- The last pinion of a servo's gearbox: it turns the output wheel and takes the highest tooth load.
- Datum: pin axis, z = 0 at the upper end, measured downward.
- Output wheel: 40 teeth, module 0.6, 20 degrees, shift -0.4, thinned 0.045 mm; centres 15.6 mm; teeth from 3.7 to 9.3. At stall it delivers 3.73 N m; backlash 0.06 mm.
- Carried wheel: steel, 2.8 mm thick, from 0.3 to 3.1. It brings 1.3 N m, with 127 N at its teeth in the same direction as the output's reaction.
- Fixed pin: hardened, 2.97 mm across, greased; 187 rpm.
- Axial limits: brass face at -0.1, another gear at 9.5.
- Radial room below the wheel: 6.3 mm.
- Needed: 20,000 a year.

Everything here follows from the tooth force: 3.73 N m / 12 mm = 311 N. The centres leave 12 teeth of module 0.6. Unshifted they would be undercut, which needs a shift of about 0.3 to avoid. I take +0.4, which cancels the wheel's -0.4. The root is then 6.2 mm across, with 1.6 mm of steel around the bore.

I estimate the flank stress at 1,520 MPa, to be tested. That calls for a hard skin on a tough core: 16MnCr5, hobbed, case-hardened to 58 HRC, with the bore ground to 3.0 mm.

The gear fills its axial room with a length of 9.4 mm. The pin then sees (311 + 127) / (9.4 x 3) = 16 MPa on average, low enough for greased steel on steel without a bush.

The upper 3.1 mm of the teeth are turned down to 7.6 mm and press into the carried wheel, which drives them by form. Under the wheel the bore is 0.015 mm wider, because the press closes it again.

The model, in CadQuery:

```python
"""Third pinion."""

import math
import cadquery as cq


class Gear:
    def __init__(self, module, teeth, shift, thinning):
        self.module, self.teeth, self.shift, self.thinning = module, teeth, shift, thinning


LEAD_IN = 0.3
PINION_3 = Gear(0.6, 12, 0.4, 0.015)  # a mesh's backlash is the sum of its thinnings; the wheel takes most of it, so that the pinion keeps its tips
PRESSURE_ANGLE, TOOTH_CHAMFER = 20, 0.2
PINION_3_L = 9.4
SPIGOT_3_D = 7.6
SPIGOT_3_L = 3.1
BORE, BORE_CHAMFER, BORE_EASE = 3, 0.15, 0.015  # a pinion's bore is ground wider under its wheel, which closes it again when pressed on


def slope(degrees):
    return math.tan(math.radians(degrees))


def polar(radius, radians):
    return radius * math.cos(radians), radius * math.sin(radians)


def tip_r(gear):
    return gear.module * (gear.teeth / 2 + 1 + gear.shift)


def root_r(gear):
    return gear.module * (gear.teeth / 2 - 1.25 + gear.shift)


def base_r(gear):
    return gear.module * gear.teeth / 2 * math.cos(math.radians(PRESSURE_ANGLE))


def half_tooth(gear, r):
    """Half the angle that an involute tooth spans at radius r."""
    thickness = gear.module * (math.pi / 2 + 2 * gear.shift * slope(PRESSURE_ANGLE)) - gear.thinning
    roll = math.acos(min(base_r(gear) / r, 1))
    return thickness / (gear.module * gear.teeth) + slope(PRESSURE_ANGLE) - math.radians(PRESSURE_ANGLE) - math.tan(roll) + roll


def tooth_gaps(gear, length):
    """All gaps of a gear that has a tooth on +X."""
    middle, root, start, end = math.pi / gear.teeth, root_r(gear), base_r(gear), tip_r(gear) + gear.module / 10
    radii = [start + (end - start) * (k / 5) ** 1.5 for k in range(6)]
    flanks = [[polar(r, middle + side * (middle - half_tooth(gear, r))) for r in radii] for side in (-1, 1)]
    feet = [polar(root, middle + side * (middle - half_tooth(gear, start))) for side in (-1, 1)]
    gap = (
        cq.Workplane("XY")
        .moveTo(*feet[1])
        .threePointArc(polar(root, middle), feet[0])
        .lineTo(*flanks[0][0])
        .spline(flanks[0][1:], includeCurrent=True)
        .lineTo(*polar(end + gear.module / 4, middle))
        .lineTo(*flanks[1][-1])
        .spline(flanks[1][-2::-1], includeCurrent=True)
        .close()
        .extrude(length)
        .val()
    )
    return cq.Workplane("XY").polarArray(0, 0, 360, gear.teeth).eachpoint(lambda loc: gap.moved(loc))


def pinion_outline(gear, length, spigot_d, spigot_l):
    """The outside of the turned blank; a spigot lies at z = 0."""
    r, c = tip_r(gear), TOOTH_CHAMFER
    foot = [(spigot_d / 2 - LEAD_IN, 0), (spigot_d / 2, LEAD_IN), (spigot_d / 2, spigot_l)]
    return [*foot, (r - c, spigot_l), (r, spigot_l + c), (r, length - c), (r - c, length)]


def pinion_bore(length, bore, spigot_l):
    """From the far end back to z = 0."""
    b, c, eased = bore / 2, BORE_CHAMFER, (bore + BORE_EASE) / 2
    foot = [(b, spigot_l + LEAD_IN), (eased, spigot_l), (eased, c)]
    return [(b + c, length), (b, length - c), *foot, (b + c, 0)]


def pinion(gear, length, bore, spigot_d, spigot_l):
    return (
        cq.Workplane("XZ")
        .polyline(pinion_outline(gear, length, spigot_d, spigot_l) + pinion_bore(length, bore, spigot_l))
        .close()
        .revolve(360, (0, 0, 0), (0, 1, 0))
        .cut(tooth_gaps(gear, length))
    )


result = pinion(PINION_3, PINION_3_L, BORE, SPIGOT_3_D, SPIGOT_3_L)
```
